- The blade at the end of a robot's leg: it strikes back and down into still water to throw an 11 g machine off the surface.
- Carried by a 1.5 mm carbon rod that ends 115 mm from the leg's pivot. Nothing may sit within 55 mm of the pivot, where the leg passes a float.
- At least 8 cm² should face the water, hanging mostly below the rod.
- Load: 0.6 N through the stroke, with an estimated 2.7 N as it hits the water, on the rear face. The slow return loads the front face only lightly.
- It must shed water, since it is lifted out again on every stroke.
- 10 a year. Mass at the leg's tip slows the strike.

In the strike the water pushes from behind, so the blade lies behind its rod and is pressed on to it by the load. The glue then has to hold only the twist of the hanging blade, not the direct push.

Foam sheet 1.6 mm thick keeps the tip light. It is cut to outline first and coated water-repellent only once it is glued to its rod, so that the edges are covered too and the epoxy meets bare foam.

The blade is 45 mm long, which puts its inner end 70 mm from the pivot. It is 18.8 mm deep at the root and 20.1 mm toward the tip, with the lower outer corner cut off by 5 mm and all corners rounded to 1 mm. That gives 8.7 cm², and 2.7 N spread over it is only 3.1 kPa. But up to 16 mm of the blade hangs free below the glue, and there the hit bends the foam at about 0.95 MPa (0.0031 x 16.1² / 2 = 0.40 N mm on each mm of length, over 1.6² / 6 = 0.43 mm²). Soft packing foam would fold or tear, so the sheet must be a rigid foam with a bending strength of at least 2 MPa, such as PMI foam of 75 kg/m³; a blade of it weighs 0.1 g.

It is fixed with 2 mm of foam above the rod's centre, enough for an epoxy bead 4 mm wide to soak in along the rod. The rest hangs below, so the strike also twists the rod and turns the blade's face downward, which adds lift.

CAD program (build123d, mm):

```python
"""Paddle, drawn lying flat.

The origin is the upper corner of its inner end, 70 mm from the leg's pivot and 2 mm above the rod's centre.
x runs outward along the rod, and y upward, so that the blade hangs toward -y.
"""

from build123d import *

FOAM = 1.6
PADDLE_L, PADDLE_ROOT, PADDLE_TIP, PADDLE_CORNER, PADDLE_R = 45, 18.8, 20.1, 5, 1

with BuildPart() as paddle:
    with BuildSketch() as blade:
        Polygon((0, 0), (0, -PADDLE_ROOT), (PADDLE_L - PADDLE_CORNER, -PADDLE_TIP), (PADDLE_L, PADDLE_CORNER - PADDLE_TIP), (PADDLE_L, 0), align=None)
        fillet(blade.vertices(), PADDLE_R)
    extrude(amount=FOAM)

result = paddle.part
```
